Cartons enter a lift tower through an opening in its front. We need the beam across the top of that opening. The same beam goes across the rear, and a third one, higher up, has a motor bracket welded to it. That makes three a tower, 120 a year.

Datum: the middle of the beam's outer face. This face lies against the inside of two posts, whose side walls are 1,082 mm apart. Each post takes two M12 bolts on the centre line, 455 and 505 mm from the middle.

A guard above the opening is screwed on from outside with M6, 408 mm either side and 15 mm below the centre line. Carton tops pass 115 mm below that line. Inward there are 90 mm free.

The worst load is a carton jammed under the beam, which pushes up with 3.7 kN at mid-span.

A jammed carton bends the beam upward between its inner bolts, 910 mm apart: 3,700 x 910 / 4 = 842 N m. A folded channel with its web upright suits that. In 3 mm S235, 80 mm high with 40 mm flanges, it has about 11,000 mm³, so the stress from bending is 77 MPa.

Left open, the channel would be too weak in twist. The carton pushes on the lower flange, and an open channel twists about a line 13 mm outside its web. At the flange's inner edge that makes 3,700 x 53 = 196 N m and brings the stress to about 300 MPa, where S235 yields at 235. So the channel is closed: a 3 mm plate, 80 x 740 mm, is welded along the inner edges of both flanges, in the middle of the length. It leaves the nuts at the ends within reach and makes the beam 43 mm deep, of the 90 mm that are free.

With the plate, bending makes about 60 MPa at mid-span, and the twist adds less than 10 MPa of shear. The ends stay open, and there each flange bends sideways over the 85 mm from the plate to the inner bolts. A push at the plate's face twists them with 3,700 x 56 = 207 N m, half at each end. On flanges 77 mm apart that is 1,350 N, and 1,350 x 85 = 115 N m on a flange's 800 mm³ gives 143 MPa. With 14 MPa from bending it comes to about 160 MPa, below yield.

Its lower edge is 40 mm below the centre line and leaves 75 mm above the tallest carton. At 1,060 mm it fits between the posts' side walls with 11 mm free at each end.

The blank is laser-cut, folded and drilled, the plate is welded on, and then the beam is powder-coated. The web has four 13.5 mm holes for the M12 bolts. For the guard there are two 8.7 mm holes for M6 clinch nuts, because its screws come from outside. The beam for the motor bracket is turned over, which puts these holes above its centre line.

CAD program (build123d, mm):

```python
"""Lintel, drawn on end. The origin is the middle of its outer face; Z runs along it, Y points inward, and X is up when it lies over the opening."""

from build123d import *

WIDTH, DEPTH, HEIGHT = 1090, 1460, 5500
HALF = WIDTH / 2
JOINT_1, JOINT_2 = 2120, 3470  # where the three modules meet
POST_T = 4
FRONT_COLUMNS = (40, 90)
SHEET_T, CHANNEL_FLANGE, FLANGE_BOLT, TALL_CHANNEL, LOW_CHANNEL = 3, 40, 23, 160, 80
TOP_RING_Z = HEIGHT - LOW_CHANNEL / 2
LINTEL_L, LINTEL_Z = 1060, 1210
LINTEL_PLATE_L = 740  # closes the channel against twist, and leaves the nuts at its ends within reach
GUARD_FACE = 50
GUARD_GAP = 5
FRONT_PANEL, SIDE_PANEL = 866, 1120
SHORT_H, ENTRY_H, DOOR_H, BAY_H, TALL_H = 680, 945, 1235, 1340, 2020
DOOR_Z = 190
SIDE_PANELS = ((DOOR_Z, DOOR_H), (JOINT_1 - GUARD_GAP - SHORT_H, SHORT_H), (JOINT_1 + GUARD_GAP, BAY_H), (JOINT_2 + GUARD_GAP, TALL_H))
FRONT_PANELS = ((JOINT_1 - GUARD_GAP - ENTRY_H, ENTRY_H), *SIDE_PANELS[2:])
CHAIN_12A = (19.05, 11.91, 12.57, 18, 2.4, 11.7)
PITCH = CHAIN_12A[0]
SPAN_LINKS = 38
SPAN = SPAN_LINKS * PITCH
RISE_Y = 310
BRACKET_SCREW_X = 518
BRACKET_PITCH = 36
BASE_DUCT_X = -170
CLEAR = {4: 4.5, 6: 6.6, 8: 9, 10: 11, 12: 13.5, 14: 15.5, 16: 17.5}
CLINCH_HOLE = 8.7
X = Vector(1, 0, 0)
Y = Vector(0, 1, 0)
SIDES = (-1, 1)
UP = (Align.CENTER, Align.CENTER, Align.MIN)


def holes(d, depth, way, points):
    """Holes in the piece being built, from each point along one way."""
    if points:
        with Locations(*[Plane(origin=point, z_dir=way) for point in points]):
            Cylinder(d / 2, depth, align=UP, mode=Mode.SUBTRACT)


def nut_holes(seats, t):
    """Holes for M6 clinch nuts. A seat is the point where a nut lies on the sheet, and the way it stands."""
    for point, way in seats:
        holes(CLINCH_HOLE, t, -way, [point])


def both(size, middle=0):
    return middle - size / 2, middle + size / 2


def corner_at(sketch, *points):
    return [sketch.vertices().sort_by_distance((x, y, 0))[0] for x, y in points]


def channel_section(web, flange, t, r):
    """A folded channel: back on the X axis, flanges along Y."""
    with BuildSketch() as section:
        Rectangle(web, flange, align=(Align.CENTER, Align.MIN))
        with Locations((0, t)):
            Rectangle(web - 2 * t, flange, align=(Align.CENTER, Align.MIN), mode=Mode.SUBTRACT)
        fillet(corner_at(section, *[(x, t) for x in both(web - 2 * t)]), r)
        fillet(corner_at(section, *[(x, 0) for x in both(web)]), r + t)
    return section.sketch


def guard_screws(z, height):
    return z + GUARD_FACE / 2, z + height - GUARD_FACE / 2


def panel_nuts(panel, rows):
    return [((x, SHEET_T, z), Y) for x in rows for z in both(panel - GUARD_FACE)]


def flange_nuts(web, sides, from_back, stations):
    return [((side * (web / 2 - SHEET_T), from_back, z), X * -side) for side in sides for z in stations]


JOINT_ROWS, TOP_ROW = both(GUARD_FACE + 2 * GUARD_GAP), guard_screws(*SIDE_PANELS[-1])[1] - TOP_RING_Z
BRACKET_STATIONS = [y - DEPTH / 2 for rise in (RISE_Y, RISE_Y + SPAN) for y in both(BRACKET_PITCH, rise)]
MEMBER_NUTS = {
    "Joint front member": panel_nuts(FRONT_PANEL, JOINT_ROWS),
    "Joint side member": panel_nuts(SIDE_PANEL, JOINT_ROWS) + flange_nuts(TALL_CHANNEL, SIDES, HALF - POST_T - BRACKET_SCREW_X, BRACKET_STATIONS),
    "End front member": panel_nuts(FRONT_PANEL, [TOP_ROW]) + flange_nuts(LOW_CHANNEL, [-1], FLANGE_BOLT, both(2 * BASE_DUCT_X)),
    "End side member": panel_nuts(SIDE_PANEL, both(2 * TOP_ROW)),
    "Lintel": panel_nuts(FRONT_PANEL, [guard_screws(*FRONT_PANELS[0])[0] - LINTEL_Z]),
}
web = LOW_CHANNEL
length = LINTEL_L
nuts = MEMBER_NUTS["Lintel"]
bolted = True
flange_holes = ()

with BuildPart() as part:
    extrude(channel_section(web, CHANNEL_FLANGE, SHEET_T, SHEET_T), length / 2, both=True)
    with Locations((0, CHANNEL_FLANGE + SHEET_T / 2, 0)):  # the plate, welded along the flanges' inner edges
        Box(web, SHEET_T, LINTEL_PLATE_L)
    nut_holes(nuts, SHEET_T)
    if bolted:
        holes(CLEAR[12], SHEET_T, Y, [(0, 0, side * (HALF - x)) for x in FRONT_COLUMNS for side in SIDES])
    holes(CLEAR[8], SHEET_T, X, [(side * (web - SHEET_T) / 2 - SHEET_T / 2, FLANGE_BOLT, z) for side, z in flange_holes])

result = part.part
```
